A motor controller at the end of a drone's arm needs a floor that closes its housing, carries the board and sheds its heat into the air below. Take the rotor axis as origin, x outward along the arm, and heights from the top of the clamp beneath. Four M4 screws at x = 20 and -28, y = ±22.5 rise from 14 mm long clamp ears into housing bosses, whose faces lie at 4.4 mm. The housing's recess runs from x = -85.4 to 39.4 and y = ±27.4. A 2 mm foam gasket, with 8.5 mm eyes round the screws, must end up 1.4 mm thick. The clamp's neck is 30 mm wide, and 32 mm in its top 4 mm. Leads pass through a 12 x 22 mm opening at x = 31. Rotor loads of 200 N and 8 N m cross this joint, in rain. Yearly need: 600.

Heat and clamping both call for metal, so it is milled from 6061. The plate is 3 mm thick and 124.4 x 54.4 mm, 0.2 mm clear of the recess all round.

Foam must not carry the rotor's load. Beside each screw stand two lands, 4 x 4 mm and 1.4 mm high. With the plate they fill the 4.4 mm between clamp and boss, so the screws clamp metal on metal and the gasket always ends at 1.4 mm. The lands start 5 mm from the screw's axis, outside the gasket's eyes.

Eight fins, 1.5 mm thick and 3 mm deep, hang below in two runs. They lie at y = ±17.5 and ±23, outside the clamp's neck, and stop 4 mm short of its ears. The top stays flat between the lands for bonding the controller.

CAD program (FreeCAD, mm):

```python
"""Pod floor. Heights are measured from the arm's axis, which lies 23 below the clamp's top."""

import FreeCAD as App
import Part
from FreeCAD import Vector

CLEAR = {3: 3.4, 4: 4.5, 5: 5.5}  # clearance holes, ISO 273 medium


class POD:
    x = (-87, 41)
    width = 58
    base = 23
    wall = 1.6
    seat = 27.4
    screws = (20, -28)
    screw_y = 22.5


class POD_CLAMP:
    way = (31, 12, 22)


class POD_FLOOR:
    t = 3
    play = 0.2
    fin = (1.5, 3)
    fin_y = (17.5, 23)
    fin_runs = [(-80, -39), (-17, 9)]
    land_x = (5, 9)
    land_width = 4


def both(half):
    return (-half, half)


def block(x, y, z):
    """A box between two limits on each axis."""
    return Part.makeBox(abs(x[1] - x[0]), abs(y[1] - y[0]), abs(z[1] - z[0]), Vector(min(x), min(y), min(z)))


def slab(x, y, z, corner):
    """A box with round upright corners."""
    box = block(x, y, z)
    upright = [e for e in box.Edges if e.BoundBox.ZLength > (z[1] - z[0]) / 2]
    return box.makeFillet(corner, upright)


POD_SCREWS = [(x, y) for x in POD.screws for y in both(POD.screw_y)]


def pod_slab(inset, z):
    return slab((POD.x[0] + inset, POD.x[1] - inset), both(POD.width / 2 - inset), z, 3.5)


def lead_way(z):
    x, length, width = POD_CLAMP.way
    return slab([x + h for h in both(length / 2)], both(width / 2), z, 4.5)


fin_t, fin_height = POD_FLOOR.fin
through = (POD.base, POD.base + POD_FLOOR.t)

part = pod_slab(POD.wall + POD_FLOOR.play, through)
added = []
for run in POD_FLOOR.fin_runs:
    for y in (s * y for y in POD_FLOOR.fin_y for s in (1, -1)):
        added.append(block(run, (y - fin_t / 2, y + fin_t / 2), (POD.base - fin_height, POD.base)))
for px, py in POD_SCREWS:  # each boss of the housing is clamped on two lands, which set the gasket's squeeze
    for s in (1, -1):
        land = block([s * x for x in POD_FLOOR.land_x], both(POD_FLOOR.land_width / 2), (through[1], POD.seat))
        added.append(land.translated(Vector(px, py, 0)))
part = part.multiFuse(added).removeSplitter()

for x, y in POD_SCREWS:
    part = part.cut(Part.makeCylinder(CLEAR[4] / 2, POD_FLOOR.t, Vector(x, y, POD.base)))
part = part.cut(lead_way(through))

result = part.removeSplitter()
Part.show(result)
```
